A drum float, 74 mm in diameter and 48 mm wide, has to be carried beside the tubes of a pool cleaner and must turn freely on a 4.5 mm ASA axle, cemented at both ends. The arm plugs by hand into three collar ribs, each 2.6 mm thick and 10.5 mm apart. Measured along the tubes from the first rib's face, the float's axis lies 84 mm before it, and 77 mm farther out from the tubes than the slots' middle. The slots have rounded ends; they are 20.8 x 8.6 mm at the first rib and narrow to 20.3 x 8.1 mm at the last. Between ribs, 1.2 mm is free on the tube side of the arm. The float lifts 1.5 N, and walls knock it. Sun, chlorine, 30,000 a year.

Cementing the axle asks for ASA, and so does the sun. One injection moulding makes stem, fork and catch.

The stem is 20 x 7.8 mm to fill the slots, and is cored by two grooves from below that leave 3 mm over them. It curves out through 64 degrees to a fork. The fork's crossbar clears the drum by about 7 mm, so a leaf can pass. The hubs stand 48.5 mm apart, which gives the float at least 0.25 mm a side, and their 4.6 mm holes leave room for cement.

A 1 mm barb on the tube side catches behind the middle rib, and a stop meets the first. The barb sits on a tongue 1.2 mm thick and 8.5 mm long, freed by a slit. Bent 0.75 mm, it strains 1.5 x 1.2 x 0.75 / 8.5² = 1.9%, fair for a catch that is seldom worked.

CAD program (CadQuery, mm):

```python
"""Float arm. The float's axis is y, and the tines run from it toward +x to the stem.

A station is measured up the tubes' centre line: the first rib's face is at HEAD_MOUTH, and the slots' middle is STEM_SLOT above that line.
"""

from math import cos, radians, sin, tan
import cadquery as cq

DRAFT = 1
FINE_DRAFT = 0.6
PLAY = 0.25
JOINT_GAP = 0.1  # for the solvent cement round the axle, on the diameter
COLLAR_RIBS = (517.5, 528, 538.5)
COLLAR_RIB_T = 2.6
HEAD_MOUTH = COLLAR_RIBS[0] - COLLAR_RIB_T / 2
FLOAT_AT = (432, 125)
FLOAT_W = 48
FLOAT_BEND, FLOAT_BEND_R, TINE_LENGTH, TINE_HALF, TINE, TINE_BEND, TINE_HUB_D = 64, 52, 47, 27.4, (5.6, 8.3), 8, 11
STEM_T, STEM_SLOT = 7.8, 48.4
FORK_HALF = TINE_HALF + TINE[0] / 2 + 0.2
AXLE_D = 4.5
STEM_GROOVE = 3
STEM_GROOVE_PITCH = 7.6
STEM_WALL = 3
BAND_W = 20
BARB_H, BARB_LENGTH, BARB_HALF, TONGUE_T, TONGUE_LENGTH, SLIT = 1, 5, 6.5, 1.2, 8.5, 1.2
OVERTRAVEL = 0.4  # a barb has cleared its rib by this much when the stop lands
BAND_END, HEAD_LEDGE = COLLAR_RIBS[-1] + COLLAR_RIB_T / 2, COLLAR_RIBS[1] + COLLAR_RIB_T / 2


def sind(a):
    return sin(radians(a))


def cosd(a):
    return cos(radians(a))


def tand(a):
    return tan(radians(a))


def band_section(plane, width, thickness):
    """The stem's section: x across, y through the thickness."""
    half, crown = width / 2, thickness / 2
    r = crown - (half - crown) * tand(DRAFT)
    x = half - r
    return (
        plane.moveTo(x, r)
        .lineTo(0, crown)
        .lineTo(-x, r)
        .threePointArc((-half, 0), (-x, -r))
        .lineTo(0, -crown)
        .lineTo(x, -r)
        .threePointArc((half, 0), (x, r))
        .close()
    )


def in_fork(station, rise):
    """The point (x, z) at a station, so far above the tubes' centre line."""
    along, up = station - FLOAT_AT[0], rise - FLOAT_AT[1]
    return along * cosd(FLOAT_BEND) - up * sind(FLOAT_BEND), along * sind(FLOAT_BEND) + up * cosd(FLOAT_BEND)


def stem_line(start=TINE_LENGTH, station=BAND_END):
    corner = (FLOAT_AT[1] - STEM_SLOT) / sind(FLOAT_BEND)
    tangent = FLOAT_BEND_R * tand(FLOAT_BEND / 2)
    return (
        cq.Workplane("XZ")
        .moveTo(start, 0)
        .lineTo(corner - tangent, 0)
        .tangentArcPoint((tangent * (1 + cosd(FLOAT_BEND)), tangent * sind(FLOAT_BEND)))
        .lineTo(*in_fork(station, STEM_SLOT))
        .wire()
    )


def barb(station, face, way):
    """Corners (station, rise) of a catch on a band's face; it ramps down toward way, and stands toward the tubes."""
    root, crest = face + 0.5, face - BARB_H
    return [(station, root), (station, crest), (station + way, crest), (station + way * BARB_LENGTH, root)]


def slit(station, face, grow=0.0):
    """Corners of the slit that frees a tongue under a barb: it springs in to pass the collar's ribs, and is pressed in to let go."""
    back, front, root = station - SLIT - grow, station + grow, station + TONGUE_LENGTH + grow
    above, under, floor = face - 2 * BARB_H - grow, face + TONGUE_T - grow, face + TONGUE_T + SLIT + grow
    return [(back, above), (front, above), (front, under), (root, under), (root, floor), (back, floor)]


def stem_slit():
    """The slit widens from the middle toward both sides."""
    sections = []
    for y in (-3 * BAND_W, 0, 3 * BAND_W):
        corners = [in_fork(*p) for p in slit(HEAD_LEDGE, STEM_SLOT - STEM_T / 2, abs(y) * tand(FINE_DRAFT))]
        sections.append(cq.Wire.makePolygon([cq.Vector(x, y, z) for x, z in corners], close=True))
    return cq.Workplane(obj=cq.Solid.makeLoft(sections, True))


def float_arm_skin():
    under, over = STEM_SLOT - STEM_T / 2, STEM_SLOT + STEM_T / 2
    stem = band_section(cq.Workplane("YZ", origin=(TINE_LENGTH, 0, 0)), BAND_W, STEM_T).sweep(stem_line())
    fork = (
        cq.Workplane("XY")
        .moveTo(0, -TINE_HALF)
        .lineTo(TINE_LENGTH - TINE_BEND, -TINE_HALF)
        .tangentArcPoint((TINE_BEND, TINE_BEND))
        .lineTo(TINE_LENGTH, TINE_HALF - TINE_BEND)
        .tangentArcPoint((-TINE_BEND, TINE_BEND))
        .lineTo(0, TINE_HALF)
        .wire()
    )
    tines = cq.Workplane("YZ", origin=(0, -TINE_HALF, 0)).ellipse(TINE[0] / 2, TINE[1] / 2).sweep(fork)
    # A hub on each tine
    inner = FLOAT_W / 2 + PLAY
    hubs = (
        cq.Workplane("XY")
        .moveTo(0, inner)
        .lineTo(AXLE_D / 2 + 1.2, inner)
        .lineTo(TINE_HUB_D / 2, inner + 0.6)
        .lineTo(TINE_HUB_D / 2, FORK_HALF - 1.8)
        .tangentArcPoint((-1.8, 1.8))
        .lineTo(0, FORK_HALF)
        .close()
        .revolve(360, (0, 0, 0), (0, 1, 0))
        .mirror("XZ", union=True)
    )
    # A barb on a tongue behind the collar's middle rib, and a stop before its first
    barbs = (
        cq.Workplane("XZ")
        .polyline([in_fork(*p) for p in barb(HEAD_LEDGE - 0.2, under, 1)])
        .close()
        .polyline([in_fork(s, over + under - t) for s, t in barb(HEAD_MOUTH - OVERTRAVEL, under, -1)])
        .close()
        .extrude(BARB_HALF, both=True)
    )
    return stem.union(tines).union(hubs).union(barbs)


def float_arm_cores():
    """The stem is cored out from below."""
    start, top = TINE_LENGTH - 0.4, STEM_T / 2 - STEM_WALL
    narrow, wide = STEM_GROOVE / 2 - 0.1, STEM_GROOVE / 2 - 0.1 + STEM_T * tand(2 * DRAFT)
    return (
        cq.Workplane("YZ", origin=(start, 0, 0))
        .center(STEM_GROOVE_PITCH / 2, top)
        .polyline([(narrow, 0), (-narrow, 0), (-wide, -STEM_T), (wide, -STEM_T)])
        .close()
        .sweep(stem_line(start, HEAD_LEDGE - SLIT - 2))
        .mirror("XZ", union=True)
    )


def axle_holes():
    """Through both hubs, with a lead-in."""
    r, inner = (AXLE_D + JOINT_GAP) / 2, FLOAT_W / 2
    return (
        cq.Workplane("XY")
        .polyline([(0, inner), (r - 0.03, inner), (r + 0.04, FORK_HALF - 0.3), (r + 0.34, FORK_HALF), (0, FORK_HALF)])
        .close()
        .revolve(360, (0, 0, 0), (0, 1, 0))
        .mirror("XZ", union=True)
    )


result = float_arm_skin().cut(stem_slit()).cut(float_arm_cores()).cut(axle_holes())
```
